- Purpose: carry a rubber-like buffer at the free end of a door stay, so that the buffer stops the door.
- The stay is a flat steel bar, 30 mm wide and 8 mm thick, ending square. Datum: the lower edge of that end, at mid-width.
- The buffer is 20 mm in diameter and has an M6 stud 10 mm long. Its axis runs parallel to the stay, 19.5 mm above the datum. It lies over the stay, with its foot in the plane of the stay's end.
- When the door swings open, the buffer pushes outward with 1.4 kN.
- A beam passes 34.5 mm above the datum.
- Indoors, some splashes. Quantity: 60 a year.

The buffer sits above the stay, so its force bends whatever holds it. From the stay's upper face the lever is 19.5 - 8 = 11.5 mm, which gives 1,400 × 11.5 = 16 N m.

A plate of S235, 30 mm wide and 8 mm thick, has a section modulus of 320 mm³ there and sees 50 MPa. It also gives the M6 stud eight millimetres of thread, without a nut.

The plate stands across the stay's end and is welded to it. As wide as the stay, it lines up by eye and leaves no step to catch on. It is 29.5 mm high, which just backs the buffer's full diameter and stays 5 mm under the beam. The top corners have a 6 mm radius.

The weld is loaded harder than the plate. Its lever runs to the middle of the stay's thickness, 19.5 - 4 = 15.5 mm, which gives 1,400 × 15.5 = 22 N m, or 68 MPa. The pull itself adds 1,400 / 240 = 6 MPa. Welded through all 8 mm, the joint sees 74 MPa, far below the 235 MPa at which S235 yields. A square end leaves no room for a sound weld on the upper side, which is pulled: the buffer clears the stay by only 1.5 mm, and a 3 mm fillet would lift its foot off the plate. The stay's designer is therefore asked to bevel the end at 45 degrees, from above and through all 8 mm. Its lower edge stays where it is and still meets the plate's flat face. The groove is welded through from above, and the bead is ground to less than 1 mm above the stay, under the buffer.

It is laser-cut and tapped, then zinc-plated together with the stay after welding.

The part in FreeCAD (millimetres):

```python
"""Buffer plate."""

import FreeCAD as App
import Part
from FreeCAD import Vector

STAY_W = 30
STAY_T = 8
STAY_BUFFER = (20, 30)
BUFFER_STUD = (6, 10)
CORNER_R = 6

BUFFER_Z = STAY_T + STAY_BUFFER[0] / 2 + 1.5


def make_buffer_plate():
    """To be welded through to the stay's end, once that is bevelled from above. Drawn lying down: the origin is the datum, y runs up, and z outward along the stay."""
    y, top = STAY_W / 2, BUFFER_Z + STAY_BUFFER[0] / 2
    plate = Part.makeBox(STAY_W, top, STAY_T, Vector(-y, 0, 0))
    corners = [
        e for e in plate.Edges
        if abs(e.CenterOfMass.y - top) < 1e-6 and abs(e.CenterOfMass.z - STAY_T / 2) < 1e-6
    ]
    plate = plate.makeFillet(CORNER_R, corners)
    stud = Part.makeCylinder(BUFFER_STUD[0] / 2, STAY_T, Vector(0, BUFFER_Z, 0))  # M6
    return plate.cut(stud)


result = make_buffer_plate()
Part.show(result)
```
